A robot's cleaning head hangs on an upper link and a pair of lower ones. This is one of the lower pair, used left and right.
- Two pivots, 66.1 mm apart, on 5 mm pins. It swings about 40°.
- Measured from the robot's middle, the eyes have room from 44.7 mm (chassis and head) to 50.3 mm (pin heads).
- A plate ties both links together and must keep them parallel. Its end is 28.7 mm long and 7.5 mm high, centred on the pivots' line between 23.2 and 51.9 mm from the rear pivot. It ends 47.2 mm from the robot's middle.
- Load: 50 N push or pull along the link.
- Wet, with grit; no grease.
- Build 60,000 a year, from a single tool if possible.

The 50 N is little: a strip 12 mm high and 2.4 mm thick sees 50/28.8 = 1.7 MPa. The eyes' middle lies 1.3 mm further in than the strip's, which adds at most 50 × 1.3/(12 × 2.4²/6) = 5.6 MPa of bending. Together that is 7.4 MPa, still little for glass-filled nylon. What matters is that the two links stay parallel, so the stiffness goes into the joint with the plate.

A box, 33 mm long and 12 mm high, stands on the inner side and takes the plate's end to a depth of 17 mm. A shallow seat would let each link rock on the plate. The socket opens inward, so the core forms it without a slide. Its corners are rounded by 0.6 mm at the mouth, but the plate's edges are sharp: rounded corners alone would overlap them by about 0.1 mm, and the plate would jam before it is fully in. So the core also forms a round relief along each corner, centred on the plate's edge. Its radius is 0.6 mm at the mouth and, less 17.2 × tan 0.6° = 0.18 mm of draft, 0.42 mm at the plate's full depth. That is ample room for a sharp edge, and no sharper a notch than the plain corner. The box's wall stays at least 1.4 mm thick beside the reliefs.

Between the reliefs the plate fits closely, with 0.02 mm at each end of its length and 0.07 mm above and below at full depth. A plate moulded 0.1 mm too long is squeezed by 0.06/28.7 = 0.2%, and still goes in with a push. The floor's edge is rounded by 0.4 mm, and the reliefs' ends by 0.3 mm. Even if such a notch trebles the strip's 7.4 MPa, 22 MPa is still well within what wet glass-filled nylon stands.

The eyes are thickened inward to 5 mm, which gives the pins a longer bearing, and stay at least 0.3 mm clear of chassis and head. Their 5.2 mm holes run on the pins directly. Glass-filled nylon is stiff and stands running on steel with water and no grease.

The link is the same above and below its centre line, so turned over it serves the other side, from one mould.

CAD program (FreeCAD, mm):

```python
"""Lower link."""

import math
import FreeCAD as App
import Part
from FreeCAD import Vector

WALL = 2.4
DRAFT = 0.6
LINK_RUN = 66
LINK_RISE = 4
LINK = math.hypot(LINK_RUN, LINK_RISE)
NECK_HALF = 50
LINK_INNER = 45
PIN_HOLE = 5.2

Y = Vector(0, 1, 0)


def centred(u0, u1, half, r, y):
    """Rounded rectangle across y, as a wire."""
    k = r * (1 - math.sqrt(0.5))

    def p(u, v):
        return Vector(u, y, v)

    return Part.Wire([
        Part.LineSegment(p(u0 + r, -half), p(u1 - r, -half)).toShape(),
        Part.Arc(p(u1 - r, -half), p(u1 - k, -half + k), p(u1, -half + r)).toShape(),
        Part.LineSegment(p(u1, -half + r), p(u1, half - r)).toShape(),
        Part.Arc(p(u1, half - r), p(u1 - k, half - k), p(u1 - r, half)).toShape(),
        Part.LineSegment(p(u1 - r, half), p(u0 + r, half)).toShape(),
        Part.Arc(p(u0 + r, half), p(u0 + k, half - k), p(u0, half - r)).toShape(),
        Part.LineSegment(p(u0, half - r), p(u0, -half + r)).toShape(),
        Part.Arc(p(u0, -half + r), p(u0 + k, -half + k), p(u0 + r, -half)).toShape(),
    ])


def oval(x0, x1, r, y):
    """Slot across y with its end centres at x0 and x1, as a face."""
    return Part.Face(Part.Wire([
        Part.LineSegment(Vector(x0, y, -r), Vector(x1, y, -r)).toShape(),
        Part.Arc(Vector(x1, y, -r), Vector(x1 + r, y, 0), Vector(x1, y, r)).toShape(),
        Part.LineSegment(Vector(x1, y, r), Vector(x0, y, r)).toShape(),
        Part.Arc(Vector(x0, y, r), Vector(x0 - r, y, 0), Vector(x0, y, -r)).toShape(),
    ]))


def narrowing(start, end):
    return abs(end - start) * math.tan(math.radians(DRAFT))


def block(u0, u1, half, r, start, end):
    """A rounded block along y from start to end, narrowing by the draft angle."""
    d = narrowing(start, end)
    return Part.makeLoft([
        centred(u0, u1, half, r, start),
        centred(u0 + d, u1 - d, half - d, r - d, end),
    ], True, True)


def cup(solid, top, edge):
    """A drafted block whose far edge is rounded."""
    return solid.makeFillet(edge, [e for e in solid.Edges if e.CenterOfMass.y > top - 0.01])


LINK_BOX = (-LINK + 12, -21)

eyes = [0, -LINK]
top = NECK_HALF - WALL

link = oval(-LINK, 0, 6, top).extrude(Vector(0, WALL, 0))
pads = [Part.makeCylinder(11.6 / 2, top - LINK_INNER, Vector(x, LINK_INNER, 0), Y) for x in eyes]
pads.append(block(*LINK_BOX, 6, 2, top, 30))
link = link.multiFuse(pads).removeSplitter()

link = link.cut(cup(block(LINK_BOX[0] + 2, LINK_BOX[1] - 2, 4, 0.6, 30, top), top, 0.4))
for x in (LINK_BOX[0] + 2.2, LINK_BOX[1] - 2.2):  # reliefs round the plate's sharp edges
    for z in (-3.75, 3.75):
        relief = Part.makeCone(0.6, 0.6 - narrowing(30, top), top - 30, Vector(x, 30, z), Y)
        link = link.cut(cup(relief, top, 0.3))
for x in eyes:
    link = link.cut(Part.makeCylinder(PIN_HOLE / 2, NECK_HALF - LINK_INNER, Vector(x, LINK_INNER, 0), Y))

result = link.removeSplitter()
Part.show(result)
```
